- A bearing housing for a 60 mm hinge pin in the linkage of a hydraulic hammer.
- It turns between two fork faces 272 mm apart.
- Each end takes a bronze bush, 72 mm outside and 64 mm long, and outside it a dust seal 72 mm across and 5 mm wide. The bush has a grease groove round it, 10 mm from its outer end.
- Two plates are welded round the boss. On the arm their outer faces are 200 mm apart; on a link the inner faces of two 25.4 mm bars are 124 mm apart.
- Welding pulls the bores out of line, and the bushes must end up in line.
- Load: 182 kN across the pin at the cylinder's relief pressure, with dust and shocks.
- Grease is pumped in on site.
- 120 a year.

Two bushes far apart resist the hammer's side loads better than one in the middle, so the boss is a long tube with a seat at each end. It is turned from S355 hollow bar, which welds readily. The length of 270 mm leaves 1 mm of play at each fork face.

Each seat is 72 mm in diameter and 70 mm deep: 64 for the bush and 6 for the seal. Between them the bore is 63.5 mm, clear of the pin, so only the ends need precise work. They are bored in line after welding. The two bushes share 182 kN over 2 x 60 x 64 mm, or 24 MPa.

With 114 mm outside, 21 mm of wall remains round the seats. An M10 x 1 grease hole, 16 mm from each face, meets the bush's groove.

CAD program (CadQuery, mm):

```python
"""Long boss."""

import cadquery as cq

NIPPLE = 10
NIPPLE_PITCH = 1
NIPPLE_DEPTH = 8
SEAL_ROOM = 6
BUSH = {80: (95, 80), 70: (82, 64), 60: (72, 64)}  # pin: seat and length
GREASE_AT = 16
BOSS = {80: (146, 88.9), 60: (114, 63.5)}  # pin: outside, and bore between the bushes
LINK_W = 270


def lead_in(body, size=1):
    """Chamfers the round edges of both end faces."""
    return body.faces("<Z or >Z").edges("%CIRCLE").chamfer(size)


pin = 60
length = LINK_W
ends = (1, -1)

(d, bore), (seat, bush) = BOSS[pin], BUSH[pin]
boss = cq.Workplane("XY").cylinder(length, d / 2).faces(">Z").workplane().hole(bore)
for end in (">Z", "<Z"):
    boss = boss.faces(end).workplane().hole(seat, bush + SEAL_ROOM)
boss = lead_in(boss)
boss = (
    boss.copyWorkplane(cq.Workplane("ZX", origin=(0, d / 2, 0)))
    .pushPoints([(end * (length / 2 - GREASE_AT), 0) for end in ends])
    .cboreHole(NIPPLE - NIPPLE_PITCH, NIPPLE, NIPPLE_DEPTH, d / 2)
)

result = boss
```
